- Sets how many ratchet teeth, 0 to 4, a pawl catches at each stroke of a grinder's downfeed. At rest it holds the pawl off the teeth.
- Datum: the ratchet's level axis, and a shoulder on the cover's boss.
- Pivot: a spigot 52 mm in diameter and 2 mm long, behind the shoulder. The ratchet's 60 mm collar turns 2.3 mm behind the shoulder; end play lets it come 0.3 mm nearer, up to the spigot's end.
- Ratchet: 160 mm in diameter, 125 teeth, lying 19 to 31 mm behind the shoulder.
- Pawl: hardened, 5 mm thick, sprung down on to the middle of the teeth's width. Its tip rests above the axis, 2 mm toward the feed cylinder, and strokes 25 mm away from it.
- Selector: its axis lies 112 mm toward the cylinder and 100 mm above the datum. Its 5 mm crank pin, on a 16 mm throw, points at the ratchet's axis at mid setting. This part must stop it 75° to either side.
- Oiled gear box; 60 a year.

A lip between pawl and teeth does the job: the pawl rides on it and drops into the ratchet where the lip ends. Turning the lip moves that point.

- **Lip:** its inner face lies 81 mm from the axis, 1 mm off the teeth. It ends 2 mm short of their far side, clear of the feed sensor there, and still carries the pawl's full width. At the largest feed about 2 mm of it still lie under the resting tip.
- **Arm:** the crank pin runs in a slot 5.2 mm wide and swings the shield atan(15.5/146) = 6° either way. That makes 12°, or 4.2 teeth of 2.88°. The slot's outer end stops the selector at 75°.
- **Plate:** 1.75 mm thick, in the 2.3 mm between shoulder and collar, which keep it on its spigot without a fastener. The 52.3 mm bore turns freely. When the handwheel is pulled, the ratchet's end play closes the gap to 2.0 mm. The collar would rub on a 2 mm plate; this one keeps 0.25 mm.
- **Tilt:** with the handwheel pushed in, the ratchet goes 0.3 mm back and the gap opens to 2.6 mm. The plate then has 0.85 mm, and can tilt by that across the collar's 60 mm.
  - The lip's end, 27 mm away, sinks 0.38 mm, and 0.15 mm more by the bore's play. With 0.24 mm for the bend's error, that is 0.77 mm of the 1 mm over the teeth.
  - The lip's end can lean back to 1.75 + 0.85 + 0.85 × 53/60 + 27 = 30.4 mm behind the shoulder. The feed sensor's tip lies at 32 mm, and a lip as wide as the teeth would touch it.
  - At the selector's stops, 147 mm from the axis, the arm's front face can get 0.85 + 0.85 × 117/60 = 2.51 mm behind the shoulder. A crank pin 10 mm long ends at 2.2 mm, or 2.0 mm with the knob pulled, and could slip out of the slot. So the selector's designer is asked for one 12 mm long, and this part must not be fitted without it. That pin ends at 4.2 mm, or 4.0 mm with the knob pulled, so it stays at least 1.49 mm deep in the slot. It is clear of the feed cylinder, which lies 7 mm behind the shoulder.
- **Making:** laser-cut from C45 strip, cold-rolled to 1.75 mm, and bent once for the lip. The bend must be within 0.5° of square after hardening, which is 0.24 mm at the lip's end. It is then hardened, because a hard pawl slides on it at every feed stroke, and blackened.

The part in build123d (millimetres):

```python
"""Pawl shield. At rest its lip holds the pawl off the ratchet, and the handwheel is free. The selector turns it 6 degrees either way, from no feed to four teeth.
The origin lies on the ratchet's axis, in the plate's face toward the ratchet, 2.1 mm behind the shoulder. z points to the shoulder, x toward the feed cylinder and y down."""

from math import atan2, cos, degrees, dist, radians, sin
from build123d import *

RIGHT = (1, 0, 0)
FRONT = (0, 1, 0)
UP = (0, 0, 1)
CUT = Mode.SUBTRACT
FEED_FACE = 510
HAND_X = 303
HAND_Z = 845
COVER_BUSH = (35, 44, 25)
SHIELD_SEAT_D = 52
COVER_BOSS_Y = FEED_FACE - COVER_BUSH[2]
RATCHET_D = 160
RATCHET_W = 12
RATCHET_Y = 462
SELECTOR_AT = (415, 945)
SELECTOR_THROW = 16
SELECTOR_SWING = 75
PAWL_SHIELD_T = 1.75  # the ratchet's end play leaves it 2.0 to 2.6
PAWL_SHIELD_R = RATCHET_D / 2 + 1  # the lip's inner face, clear of the teeth when the plate tilts


def aim(point, way=UP, side=None):
    """A place whose z points along way and whose x points to side."""
    return Plane(point, x_dir=side or (FRONT if abs(way[0]) == 1 else RIGHT), z_dir=way).location


def polar(r, angle):
    return r * cos(radians(angle)), r * sin(radians(angle))


def inset(span, by):
    return span[0] + by, span[1] - by


SELECTOR_REACH, SELECTOR_TURN = dist(SELECTOR_AT, (HAND_X, HAND_Z)), degrees(atan2(HAND_Z - SELECTOR_AT[1], SELECTOR_AT[0] - HAND_X))


def chamfered(points):
    """Each corner (u, v, -chamfer) becomes two."""
    for before, p, after in zip([points[-1], *points], points, [*points[1:], points[0]]):
        if len(p) == 3 and p[2] < 0:
            yield from (tuple(Vector(p[:2]) - (Vector(q[:2]) - Vector(p[:2])).normalized() * p[2])[:2] for q in (before, after))
        else:
            yield p


def outline(points):
    """A sketch through corners (u, v), (u, v, radius) or (u, v, -chamfer)."""
    with BuildSketch(mode=Mode.PRIVATE) as sketch:
        Polygon(*[p[:2] for p in chamfered(points)], align=None)
        for u, v, r in (p for p in points if len(p) == 3 and p[2] > 0):
            fillet(sketch.vertices().sort_by_distance((u, v, 0))[0], r)
    return sketch.sketch


def corners(u, v, r=0):
    return [(u[0], v[0], r), (u[1], v[0], r), (u[1], v[1], r), (u[0], v[1], r)]


def prism(axis, points, span, mode=Mode.ADD, edges=(0, 0)):
    """An outline extruded along X (y, z), Y (x, z) or Z (x, y); edges rounds its two ends, or chamfers them if negative."""
    plane, way = {"X": (Plane.YZ, Axis.X), "Y": (Plane.XZ, Axis.Y), "Z": (Plane.XY, Axis.Z)}[axis]
    face = outline(points).face().moved(Pos(way.direction * min(span)) * plane.location)
    solid = extrude(face, abs(span[1] - span[0]), dir=way.direction, mode=Mode.PRIVATE).solid()
    for end, r in zip((0, -1), edges):
        if r:
            rim = solid.faces().sort_by(way)[end].edges()
            solid = solid.fillet(r, rim) if r > 0 else solid.chamfer(-r, None, rim)
    add(solid, mode=mode)


def block(x, y, z, mode=Mode.ADD, r=0, axis="Z", edges=(0, 0)):
    """A block between three spans, with corners of radius r along axis."""
    u, v, span = {"X": (y, z, x), "Y": (x, z, y), "Z": (x, y, z)}[axis]
    prism(axis, corners(u, v, r), span, mode, edges)


def rounds(d, axis, centres, span, mode=Mode.ADD):
    """Bosses or bores along an axis."""
    k, way = "XYZ".index(axis), {"X": RIGHT, "Y": FRONT, "Z": UP}[axis]
    add([Solid.make_cylinder(d / 2, abs(span[1] - span[0]), Plane(aim((*c[:k], min(span), *c[k:]), way))) for c in centres], mode=mode)


def disc(d, span, mode=Mode.ADD):
    rounds(d, "Z", [(0, 0)], span, mode)


def beside(points, by):
    """The line that runs so far to the right of an open line, its bends concentric."""
    ways = [(Vector(b[:2]) - Vector(a[:2])).normalized() for a, b in zip(points, points[1:])]
    line = []
    for p, a, b in zip(points, [ways[0], *ways], [*ways, ways[-1]]):
        shift = Vector(a.Y + b.Y, -a.X - b.X) * (by / (1 + a.dot(b)))
        line.append((p[0] + shift.X, p[1] + shift.Y, p[2] + (by if a.cross(b).Z > 0 else -by) if len(p) == 3 else 0))
    return line


def folded(axis, points, t, span, mode=Mode.ADD):
    """Bent sheet: points give one face with its radii, and the metal lies to their right."""
    prism(axis, [*points, *beside(points, t)[::-1]], span, mode)


r, ends = PAWL_SHIELD_R, (SELECTOR_REACH - SELECTOR_THROW - 1, dist((SELECTOR_REACH, 0), polar(SELECTOR_THROW, SELECTOR_SWING)) - 0.1)
with BuildPart() as piece:
    # The lip ends 2 short of the teeth's far side, clear of the feed sensor
    folded("X", [(-r, RATCHET_Y - RATCHET_W / 2 + 2 - COVER_BOSS_Y), (-r, 0, 3), (0, 0)][::-1], PAWL_SHIELD_T, (-9, 19))
    disc(SHIELD_SEAT_D + 24, (0, PAWL_SHIELD_T))
    with Locations(Rot(0, 0, SELECTOR_TURN)):
        prism("Z", [(0, -14), (ends[1] + 8, -8, 6), (ends[1] + 8, 8, 6), (0, 14)], (0, PAWL_SHIELD_T))
        block(inset(ends, -2.6), (-2.6, 2.6), (0, PAWL_SHIELD_T), CUT, 2.59)
    disc(SHIELD_SEAT_D + 0.3, (0, PAWL_SHIELD_T), CUT)

result = piece.part
```
